Please design the piece that finishes the top of a clear upright magazine tube on a teaching machine. Students drop round workpieces, 30 mm across and 30 high, in through it by hand, so nothing may catch on the way down. It also shields the tube's sawn rim from knocks.

Take the tube's axis and its top rim as datum. The tube is acrylic, 36 mm outside and 31 mm inside, straight for well over 100 mm below the rim, and cut square. There is free room all round and above. The only loads are hands and the odd bump from a workpiece. It must come off without tools so the tube can be wiped out. Dry classroom, 60 a year.

The cap has to pass a 30 mm workpiece, cover the rim and lift off by hand, so it is an open collar that stays put by its own weight, about 68 g. At 60 a year a mould doesn't pay; it is milled from 6061 and anodised.

A socket 36.6 mm wide and 14 deep slips over the tube. Above it, 6 mm of metal stands over the rim with a 31 mm bore. That equals the tube's own nominal bore, so a centred cap leaves no ledge for a workpiece to land on, and the 2.8 mm step beneath rests on the rim.

The outside is 48 mm square and 20 high, which a vice holds easily and which won't roll off a bench. The thinnest wall round the socket is 5.7 mm. Corners are rounded to 9.6 mm for hands.

The socket has 0.6 mm of clearance because the diameter of acrylic tube varies by a few tenths: with 0.1 mm, the cap wouldn't go over a tube above 36.1 mm. It takes tube up to 36.4 mm with 0.2 mm to spare; the fit still needs checking on each batch of tube. On a 35.6 mm tube the socket can sit 0.5 mm off centre and bare that much of the rim, where a workpiece can catch. The tube's designer is therefore asked for a 1 mm chamfer at 45° on the rim's inner edge, which leaves 1.5 mm of flat rim under the cap.

The bore has only 0.5 mm to spare all round a workpiece, so one that comes in askew would catch on a square edge. The mouth therefore has a 2 mm chamfer at 45°, which opens it to 35 mm and leaves 4 mm of straight bore.

The part in FreeCAD (millimetres):

```python
"""Feed cap. Z points up the tube's axis; z = 0 is the cap's lower end, and the tube's rim lies at z = 14."""

import FreeCAD as App
import Part
from FreeCAD import Vector

FEED_TUBE = (36, 31, 246)
FEED_CAP = 48
CAP_HEIGHT = 20
CAP_SOCKET = 14
SOCKET_PLAY = 0.6  # over the nominal tube, whose diameter varies by a few tenths
LEAD_IN = 2  # chamfer at the mouth, for workpieces that come in askew

side = FEED_CAP
tube = FEED_TUBE

cap = Part.makeBox(side, side, CAP_HEIGHT, Vector(-side / 2, -side / 2, 0))
upright = [e for e in cap.Edges if e.BoundBox.ZLength > CAP_HEIGHT / 2]
cap = cap.makeFillet(0.2 * side, upright)

socket = Part.makeCylinder((tube[0] + SOCKET_PLAY) / 2, CAP_SOCKET)
bore = Part.makeCylinder(tube[1] / 2, CAP_HEIGHT)
mouth = Part.makeCone(tube[1] / 2, tube[1] / 2 + LEAD_IN, LEAD_IN, Vector(0, 0, CAP_HEIGHT - LEAD_IN))
cap = cap.cut(socket).cut(bore).cut(mouth)

result = cap.removeSplitter()
Part.show(result)
```
